Drives in the shins of a running robot tilt its feet through push rods, and this arm turns a drive's rotation into rod travel. The drive's output has a 30 mm pilot, six M3 threads on a 10 mm radius, 27° either side of 0, 120 and 240°, and three 3 mm dowels on a 9.5 mm radius at 60, 180 and 300°, standing 2.5 mm proud. Measured from the centre of that output face, the arm holds an M8 ball stud 24 mm out at 0°; the stud's collar seats 6 mm above the face and the ball's centre lies 13 mm above it. The rod loads the ball with up to 1.45 kN, almost along the arm at the end of travel, at every step. More than 6 mm beyond the axis on the far side another rod passes, so nothing there may stand over 4 mm above the face. 12,000 are needed a year.

The ball sits well above the arm, so the rod bends the arm as well as pulling it. I die-cast it in A380: 12,000 a year pays for the die, and only the seat, the holes and the thread need machining.

The arm is 5.2 mm thick toward the stud. At the edge of the 30 mm seat it is about 26 mm wide, and 1,450 N x 10.4 mm gives roughly 130 MPa of bending and 11 of pull. The alloy yields at 160. The load returns at every step, so fatigue counts too: from 0 to 141 MPa is 70 either side of a mean of 70, and with about 140 of fatigue strength and 320 of tensile strength that takes 70/140 + 70/320 = 72% of what sound metal bears. Pores in the casting use up part of the rest, so I would not go thinner. On the far side the other rod leaves 4 mm, so the plate drops to 3.7 there, and all six screws are countersunk.

A recess 0.8 mm deep centres the arm on the pilot, and three reamed holes take the dowels. The stud stands on a 15 mm boss, 6 mm high, with its M8 thread running through 6.8 mm of metal.

The model, in CadQuery:

```python
"""Ankle crank."""

import math
import cadquery as cq


def sin(degrees):
    return math.sin(math.radians(degrees))


def cos(degrees):
    return math.cos(math.radians(degrees))


def tan(degrees):
    return math.tan(math.radians(degrees))


def polar(radius, angle):
    return radius * cos(angle), radius * sin(angle)


SUNK_HEAD = 2.24  # ISO 10642: head diameter over thread size
LEAD_IN = 0.3
HUB_SCREWS = (0, 120, 240)
HUB_PINS = (60, 180, 300)
OUTPUT_SCREWS = [a + s * 27 for a in HUB_SCREWS for s in (-1, 1)]
FLANGE = 30
SCREW, SCREW_CLEAR, SCREW_R = 3, 3.4, 10
PIN_D, PIN_R = 3, 9.5
DISC, PAD = 3.7, 1.5  # a crank is thick where its own rod bends it, and thin where the other rod passes
STUD_THREAD = 8
CRANK_R, CRANK_BOSS, STUD_BOSS = 24, 6, 15
EDGE_DRAFT = 2
RECESS = 0.8  # the pilot recess for an output flange or a drive's tail
GATE_T = 2.6
CABLE_HOLE = 11.5  # through the middle; a cable passes it at other joints, but none does here
DISC_R = FLANGE / 2 + 3
CRANK_PAD_R = 4.8  # the pad's corners, round the two middle screws


def level(z):
    return cq.Workplane("XY", origin=(0, 0, z))


def belt(plane, circles):
    """The outline of a belt that runs anticlockwise round circles (x, y, radius)."""
    runs = []
    for (x0, y0, r0), (x1, y1, r1) in zip(circles, circles[1:] + circles[:1]):
        angle = math.degrees(math.atan2(y1 - y0, x1 - x0) - math.acos((r0 - r1) / math.hypot(x1 - x0, y1 - y0)))
        dx, dy = polar(1, angle)
        runs.append(((x0 + r0 * dx, y0 + r0 * dy), (x1 + r1 * dx, y1 + r1 * dy), angle))
    outline = plane.moveTo(*runs[-1][1])
    for (x, y, r), before, after in zip(circles, runs[-1:] + runs, runs):
        dx, dy = polar(r, before[2] + (after[2] - before[2]) % 360 / 2)
        outline = outline.threePointArc((x + dx, y + dy), after[0]).lineTo(*after[1])
    return outline.close()


def flat(z, circles, thickness, draft=EDGE_DRAFT):
    """A plate that lies on the parting."""
    return belt(level(z), circles).extrude(thickness, taper=draft)


outline = [(0, 0, DISC_R), (CRANK_R, 0, STUD_BOSS / 2 + 0.6)]
pad = flat(DISC, [(0, SCREW_R, CRANK_PAD_R), (0, -SCREW_R, CRANK_PAD_R), (CRANK_R, 0, DISC_R)], PAD, 45)
pad = pad.intersect(flat(-RECESS, outline, DISC + PAD + RECESS))
boss = cq.Workplane(obj=cq.Solid.makeCone(
    STUD_BOSS / 2, STUD_BOSS / 2 + 2.5 * tan(5), 2.5, cq.Vector(CRANK_R, 0, CRANK_BOSS), cq.Vector(0, 0, -1)))

# a land where the runner is trimmed off
gate = cq.Workplane("XY").box(2.5, 3, GATE_T).translate((-DISC_R - 0.1 + 2.5 / 2, 0, GATE_T / 2 - RECESS))

# the output flange's seat, with its lead-in
r = FLANGE / 2
seat = (
    cq.Workplane("XZ")
    .polyline([(0, 0), (r, 0), (r, LEAD_IN - RECESS), (r + 1, LEAD_IN - RECESS - 1), (0, LEAD_IN - RECESS - 1)])
    .close()
    .revolve(360, (0, 0, 0), (0, 1, 0))
)

frame = flat(-RECESS, outline, DISC + RECESS).union(pad).union(boss).union(gate).cut(seat)

# the hole in the middle, the dowel holes and the stud's thread
top = level(CRANK_BOSS)
frame = frame.copyWorkplane(top).hole(CABLE_HOLE)
frame = frame.copyWorkplane(top).pushPoints([polar(PIN_R, a) for a in HUB_PINS]).hole(PIN_D)
frame = frame.copyWorkplane(top).pushPoints([(CRANK_R, 0)]).hole(STUD_THREAD)

# the pad is left out under the two screws toward -x
high = [polar(SCREW_R, a) for a in OUTPUT_SCREWS if cos(a) > -0.5]
low = [polar(SCREW_R, a) for a in OUTPUT_SCREWS if cos(a) <= -0.5]
for z, heads in ((DISC + PAD, high), (DISC, low)):
    frame = frame.copyWorkplane(level(z)).pushPoints(heads).cskHole(SCREW_CLEAR, SUNK_HEAD * SCREW, 90)

result = frame
```
